Three status lamps on a circuit board have to show through the floor of a window cleaning robot, and stay unseen while they are off. Design the piece that closes the hole in front of them.

Take the middle of the hole on the floor's outer face as datum, z inward. The hole is 17.3 x 11.5 mm with corners of R 1.25, and the floor is 2 mm thick. The lamps sit 4 mm apart in a row along x at y = 3.8, and the board's near face is at z = 9.5. A 7 mm rubber tube stands on the floor with its axis at x = 13, y = 0.

Outside the floor there is a suction of 3,000 Pa and wet glass close by, so the outer face must be flush and the joint tight. We need 100,000 a year.

Dark-tinted polycarbonate hides the board and still passes the lamps' light. It is injection-moulded and polished.

The suction pulls outward with only 3,000 Pa x 17.2 x 11.4 mm = 0.6 N, but it never stops while the robot works. A flange on the inside therefore bears on the floor, and the glue on it mainly seals. The flange overlaps the hole by about 1.4 mm along y. Along x it overlaps by only 0.53 mm, because the rubber tube begins 9.5 mm from the middle and the flange ends at 9.2.

The body is 2 mm deep, so its face lies flush. A pocket from behind leaves 1.8 mm of pane. Three round marks, 1.9 mm across and 0.2 mm deep, show where the lamps are; a shallow rectangle is sunk beside them. The gate sits on the flange, out of sight.

The pocket is off the middle: it runs from y = -4.2 to y = 5.0, because the lamps' marks reach y = 4.75. If it ended at y = 4.2 on their side too, the last 0.55 mm of each mark would lie behind the 3 mm thick edge, where the light is dimmer, and the pocket's step would show across the lit lamp. At y = 5.0 it leaves 0.7 mm to the body's side, which is plenty for 0.6 N.

The sides of body, flange and pocket have 1 degree of draft, widening inward, so that the piece leaves the mould without scuffs. Their full sizes are at their inner ends; over the body's 2 mm the draft opens the gap at the outer face by only 0.035 mm a side.

The part in FreeCAD (millimetres):

```python
"""Window. Tinted window over the three lamps, flush with the underside."""

import math
import FreeCAD as App
import Part
from FreeCAD import Vector

FLOOR_Z = 7.0
FLOOR_TOP = 9.0
WINDOW_SIZE = (17.2, 11.4)
LAMP_PITCH, LAMP_Y = 4.0, 3.8
DRAFT = 1.0


def rect(width, height, radius, at, z):
    x, y = width / 2 - radius, height / 2 - radius
    corners = [Vector(at[0] + sx * x, at[1] + sy * y, z) for sx, sy in ((1, 1), (-1, 1), (-1, -1), (1, -1))]
    if not radius:
        return Part.makePolygon(corners + corners[:1])
    arcs = [
        Part.ArcOfCircle(Part.Circle(c, Vector(0, 0, 1), radius), i * math.pi / 2, (i + 1) * math.pi / 2)
        for i, c in enumerate(corners)
    ]
    edges = []
    for arc, following in zip(arcs, arcs[1:] + arcs[:1]):
        edges.append(arc.toShape())
        edges.append(Part.LineSegment(arc.EndPoint, following.StartPoint).toShape())
    return Part.Wire(edges)


def drafted(width, height, z0, z1, draft, radius=0.0, at=(0, 0)):
    """The rectangle at its size on z0, narrowing toward z1."""
    inset = abs(z1 - z0) * math.tan(math.radians(draft))
    start = rect(width, height, radius, at, z0)
    end = rect(width - 2 * inset, height - 2 * inset, radius - inset if radius else 0.0, at, z1)
    return Part.makeLoft([start, end], True, True)


def bore(diameter, depth, draft, at):
    """A hole from its mouth on the underside."""
    r = diameter / 2
    return Part.makeCone(r, r - depth * math.tan(math.radians(draft)), depth, Vector(at[0], at[1], 0))


thick = FLOOR_TOP - FLOOR_Z
body = drafted(*WINDOW_SIZE, thick, 0, DRAFT, 1.2)
flange = drafted(WINDOW_SIZE[0] + 1.2, WINDOW_SIZE[1] + 3, thick + 1, thick, DRAFT, 2)  # glued flange
window = body.fuse(flange).removeSplitter()

pockets = [
    drafted(WINDOW_SIZE[0] - 3, WINDOW_SIZE[1] - 2.2, thick + 1, thick - 0.2, DRAFT, 1, (0, 0.4)),  # reaches past the lamps' marks
    drafted(9.7, 6.4, 0, 0.2, 45, at=(0, -1.1)),
]
for i in (-1, 0, 1):
    pockets.append(bore(1.9, 0.2, 45, (i * LAMP_PITCH, LAMP_Y)))

result = window.cut(pockets).removeSplitter()
Part.show(result)
```
